Four of these stand under a hot-melt tank and one goes in its lid. The tank's aluminium block is at 230 °C, and the aluminium base plate below should stay near 60 °C. From the base plate's top face, the block's underside has to be at 20 mm, or the pump won't line up with its motor. An M6 screw passes through each support from below and pulls with up to 4.8 kN when hot. The screws are 12 mm in from the block's edges, and the holes in both neighbours are 6.6 mm.

In the lid, the same piece keeps a sheet cap 20 mm above the hot lid, round an M6 screw and inside 20 mm of felt. The load there is small. The tank has 900 W of heaters, and I don't want to spend them on the base. 200 a year.

Heat decides the material. A tube 12 mm outside with a 6.6 mm bore has 79 mm² of metal over 20 mm of length. In stainless steel that passes about 0.063 W/K, or 11 W each across 170 degrees, 43 W for the four. In aluminium it would be ten times as much, half of what the heaters give.

A thinner tube would save more but bite into the hot aluminium. At the end with the 0.5 mm chamfer the face has 61 mm², so 4.8 kN presses with 79 MPa, as high as I want to go on a hot block.

The length of 20 mm is faced accurately, since it sets the pump's height. Stainless 303 turns well, and a plain tube serves the lid too, so there is one part to stock instead of two.

The part in CadQuery (millimetres):

```python
"""Tank stilt."""

import cadquery as cq

STILT_D = 12
STILT_H = 20
CLEARANCE = {3: 3.4, 4: 4.5, 5: 5.5, 6: 6.6, 8: 9, 10: 11, 12: 13.5, 16: 17.5}


def tube(d, bore, length, edge=0.5):
    return (
        cq.Workplane("XY")
        .circle(d / 2)
        .extrude(length)
        .faces(">Z")
        .chamfer(edge)
        .faces(">Z")
        .workplane()
        .hole(bore)
    )


result = tube(STILT_D, CLEARANCE[6], STILT_H)
```
